A training drone needs something at each rotor that meets a wall before the blades do. It is clamped between motor and arm. Datum: the rotor axis, with z = 0 on the arm's top and 0° pointing away from the aircraft.

- The arm ends in a half round of 20 mm radius.
- The motor's fixed base is 27.5 mm across and 4.5 mm high; the turning bell starts 5 mm above the base's seat. Motor leads leave at 180°.
- Four M3 screws pass through: two on a 16 mm circle at 45° and 225°, two on a 19 mm circle at 135° and 315°.
- Cooling air passes at 10 mm radius, at 0° and ±90°, through 5 mm holes. The shaft's end and clip, 6 mm across, need room in the middle.
- Blades reach 127 mm out; their tips pass 31 mm above the arm.
- Cover at least 50° to either side, within 200 mm of the axis.
- 15 N upward on the rim must not bring it into the blades.
- 8,000 a year.

The hard requirement is stiffness upward, since a bent guard is worse than none. Glass-filled nylon, PA6-GF30, is stiff and tough for its weight, and 8,000 a year pays for a mould.

Three spokes, at 0° and ±65°, carry a rim of 157 mm radius. A fence 7 mm high takes the wall at 160.5 mm, 33.5 mm outside the blade tips. The spokes top out about 13 mm below the tips. Each is a T: a flat top 6.5 mm wide over a rib, about 10 mm deep at the hub, where the bending moment is largest, and 6 mm near the rim. I estimate that it takes 17 N to close the gap, to be tested with moist nylon.

The hub is a 2.5 mm disc. Two collars and a skirt turn it into a deep ring that passes the spokes' moment round the motor. The collars stop at z = 6, below the turning bell, and open toward the leads. The skirt wraps the arm's end with 0.5 mm of play.

CAD program (build123d, mm):

```python
"""Guard."""

import functools
import math
from build123d import *

DRAFT = 1
SEAT_HOLE = 8
M3_CLEAR = 3.4
GUARD_R, GUARD_ANGLE, GUARD_CORNER, GUARD_RISE = 157, 65, 16, 17
GUARD_HUB_R, GUARD_HUB_T, GUARD_COLLAR, GUARD_SKIRT = 22.5, 2.5, 6, -6  # collar and skirt make a deep ring round the motor and the arm's end
COLLAR_R, COLLAR_T, COLLAR_ANGLE, SKIRT_ANGLE = 14.5, 2, 120, 95
SPOKE_W, SPOKE_T, SPOKE_BEND = 6.5, 2.6, 40
SPOKE_LINE = [(GUARD_HUB_R - 1, GUARD_HUB_T), (28, GUARD_HUB_T), (130, GUARD_RISE)]
SPOKE_ANGLES = (0, GUARD_ANGLE, -GUARD_ANGLE)
SPOKE_RIB, SPOKE_RIB_LINE = 2.4, [(GUARD_HUB_R - 1, GUARD_SKIRT), (28, GUARD_SKIRT + 0.3, 30), (130, GUARD_RISE - 4.5, 30)]
FENCE_H, FENCE_T = 7, 2.6
MOTOR_HOLES = [(s * span / 2 * math.cos(math.radians(a)), s * span / 2 * math.sin(math.radians(a))) for span, a in ((16, 45), (19, 135)) for s in (1, -1)]  # 16 x 19 motor seat
VENT_R = 10
VENT_D = 5
VENT_ANGLES = (-90, 0, 90)
VENTS = [(VENT_R * math.cos(math.radians(a)), VENT_R * math.sin(math.radians(a))) for a in VENT_ANGLES]  # they go on through guard and arm
BASE = (Align.CENTER, Align.CENTER, Align.MIN)


def outline(corners, radius=0, plane=Plane.XY):
    """A closed sketch through corners (x, y) or (x, y, radius)."""
    with BuildSketch(plane) as sketch:
        Polygon(*[c[:2] for c in corners], align=None)
        for c in corners:
            if r := c[2] if len(c) > 2 else radius:
                fillet(sketch.vertices().sort_by_distance((c[0], c[1], 0))[0], r)
    face = sketch.sketch.face()
    return face if face.normal_at().dot(plane.z_dir) > 0 else -face


def both_sides(corners):
    """The corners of the +x half, and their mirror images in reverse."""
    return [*corners, *[(-c[0], *c[1:]) for c in reversed(corners)]]


def section(corners):
    """Half section (r, z) of a round piece."""
    return outline(corners, plane=Plane.XZ)


def tan(degrees):
    return math.tan(math.radians(degrees))


def polar(r, degrees):
    return r * math.cos(math.radians(degrees)), r * math.sin(math.radians(degrees))


def spoke_path(end):
    with BuildLine(Plane.XZ) as path:
        FilletPolyline(*SPOKE_LINE, (end, GUARD_RISE), radius=SPOKE_BEND)
    return path.wire()


def guard_bar(path):
    with BuildPart() as bar:
        with BuildSketch(Plane(path @ 0, x_dir=Vector(0, 0, 1).cross(path % 0), z_dir=path % 0)) as profile:
            RectangleRounded(SPOKE_W, SPOKE_T, 1.1)
        sweep(profile.sketch, path)
    return bar.part


def spoke(end):
    """A T in section: the rib keeps it from bending up into the propeller."""
    top = [(r, z - 0.5) for r, z in (*SPOKE_LINE, (end - 1, GUARD_RISE))]
    root, bend = Vector(SPOKE_LINE[1]), Vector(SPOKE_LINE[2])
    with BuildPart() as rib:
        extrude(outline([*SPOKE_RIB_LINE, (end - 1, GUARD_RISE - FENCE_H / 2 + 0.3), *reversed(top)], plane=Plane.XZ), amount=SPOKE_RIB, both=True)
        across = Plane((root.X, 0, root.Y), x_dir=(0, 1, 0), z_dir=((bend - root).X, 0, (bend - root).Y))
        wedge = both_sides([(SPOKE_RIB / 2 + z * tan(DRAFT), z) for z in (2 * GUARD_SKIRT - 3, 3)])
        extrude(outline(wedge, plane=across), amount=GUARD_R, both=True, mode=Mode.INTERSECT)
        add(guard_bar(spoke_path(end)))
    return rib.part


@functools.cache
def make_guard():
    lag = math.degrees(math.asin(GUARD_CORNER / (GUARD_R - GUARD_CORNER)))
    spoke_end, rim_angle = (GUARD_R - GUARD_CORNER) * math.cos(math.radians(lag)), GUARD_ANGLE - lag
    with BuildLine() as rim:
        TangentArc(polar(spoke_end, -GUARD_ANGLE), polar(GUARD_R, -rim_angle), tangent=polar(1, -GUARD_ANGLE))
        CenterArc((0, 0), GUARD_R, -rim_angle, 2 * rim_angle)
        TangentArc(polar(GUARD_R, rim_angle), polar(spoke_end, GUARD_ANGLE), tangent=polar(1, rim_angle + 90))
    fence_r = GUARD_R + SPOKE_W / 2 - FENCE_T / 2 + 0.3
    half_fence = [(FENCE_T / 2 - 0.2, -FENCE_H / 2, 0.5), (FENCE_T / 2, -1), (FENCE_T / 2, 1), (FENCE_T / 2 - 0.2, FENCE_H / 2, 0.5)]
    wall = lambda r, foot, tip: section([(r, foot), (r + COLLAR_T, foot), (r + COLLAR_T - 0.1, tip, 0.5), (r + 0.1, tip, 0.5)])
    with BuildPart() as guard:
        Cylinder(GUARD_HUB_R, GUARD_HUB_T, align=BASE)
        for r in (COLLAR_R, GUARD_HUB_R - COLLAR_T):  # two collars, open toward the motor leads
            revolve(wall(r, GUARD_HUB_T, GUARD_COLLAR).rotate(Axis.Z, -COLLAR_ANGLE), Axis.Z, 2 * COLLAR_ANGLE)
        revolve(wall(GUARD_HUB_R - COLLAR_T, 0, GUARD_SKIRT - 0.5).rotate(Axis.Z, -SKIRT_ANGLE), Axis.Z, 2 * SKIRT_ANGLE)
        for angle in SPOKE_ANGLES:
            with Locations(Rot(0, 0, angle)):
                add(spoke(spoke_end if angle else GUARD_R + 1))
        with PolarLocations((COLLAR_R + GUARD_HUB_R) / 2, 7, -1.5 * GUARD_ANGLE, 3 * GUARD_ANGLE, endpoint=True):  # webs from collar to collar
            Box(GUARD_HUB_R - COLLAR_R - COLLAR_T, COLLAR_T, GUARD_COLLAR - 0.6, align=BASE)
        with Locations((0, 0, GUARD_RISE)):
            add(guard_bar(rim.wire()))
        fence = section([(fence_r + c[0], GUARD_RISE + c[1], *c[2:]) for c in both_sides(half_fence)])
        revolve(fence.rotate(Axis.Z, 1 - rim_angle), Axis.Z, 2 * rim_angle - 2)
        for s in (1, -1):  # knobs at the corners, for a string from guard to guard
            knob = Vector(polar(GUARD_R - GUARD_CORNER, s * rim_angle)) + Vector(polar(GUARD_CORNER + SPOKE_W / 2 + 1, s * (rim_angle + 50)))
            with Locations((knob.X, knob.Y, GUARD_RISE)):
                Cylinder(2.5, SPOKE_T - 0.6)
        for places, d in ((MOTOR_HOLES, M3_CLEAR), (VENTS, VENT_D), ((0, 0), SEAT_HOLE + 1)):
            with Locations(places):
                Hole(d / 2)
    return guard.part


result = make_guard()
```
